Fingers and dropped screws must be kept off the top of a robot's controller board, while pupils can still see its lamps. From the board's centre, the board measures 47 mm along x and 70 mm along y, with M3 screws at x = ±20, y = ±31.5, and this part rests on spacers 6 mm above it. A button stem at (0, -10.3), about 3.1 mm thick at that height, rises 12.3 mm from the board and is pressed by finger. A reset button at (-11.5, -22) is reached with a thin tool. Neighbours begin 26 mm ahead of the centre and 28 mm behind it. Allow for a thumb pressing on the middle with 10 N. Annual quantity: 3,000.

Lamps underneath call for a clear sheet, so I take 1.5 mm clear acrylic and cut it by laser. The outline repeats the board's 47 × 70 mm with 3.5 mm corners: it covers the whole board and stays inside the neighbours.

Under the thumb the sheet works as a beam 63 mm long between the screws: 10 × 63 / 4 = 158 N mm on 47 × 1.5² / 6 = 17.6 mm³, which is 9 MPa and well within what acrylic takes.

The button's hole is 4 mm, leaving about 0.45 mm round the stem so that it can't bind, and 4.8 mm of stem stands above the cover. The reset hole is only 2.5 mm, which admits a thin tool and keeps fingers out. The four screw holes are 3.4 mm.

The part in OpenSCAD (millimetres):

```openscad
// Upper cover.

$fn = 96;

M3_CLEAR = 3.4;
CONTROLLER = [47, 70];
CONTROLLER_R = 3.5;
CONTROLLER_PITCH = [40, 63];
COVER_T = 1.5;
CONTROLLER_HOLES = [for (i = [-1, 1], j = [-1, 1]) [i * CONTROLLER_PITCH[0] / 2, j * CONTROLLER_PITCH[1] / 2]];
BUTTON_AT = [0, -10.3];
BUTTON_HOLE = 4;
RESET_AT = [-11.5, -22];
RESET_HOLE = 2.5;
eps = 0.01;

// Cylinders along z, to be cut as round holes.
module drill(spots, d, z0, z1) {
    for (p = spots)
        translate([p[0], p[1], z0])
            cylinder(d = d, h = z1 - z0);
}

module controller_outline() {
    difference() {
        offset(r = CONTROLLER_R)
            square([CONTROLLER[0] - 2 * CONTROLLER_R, CONTROLLER[1] - 2 * CONTROLLER_R], center = true);
        for (p = CONTROLLER_HOLES)
            translate(p)
                circle(d = M3_CLEAR);
    }
}

module cover() {
    difference() {
        linear_extrude(COVER_T)
            controller_outline();
        drill([BUTTON_AT], BUTTON_HOLE, -eps, COVER_T + eps);
        drill([RESET_AT], RESET_HOLE, -eps, COVER_T + eps);
    }
}

cover();
```
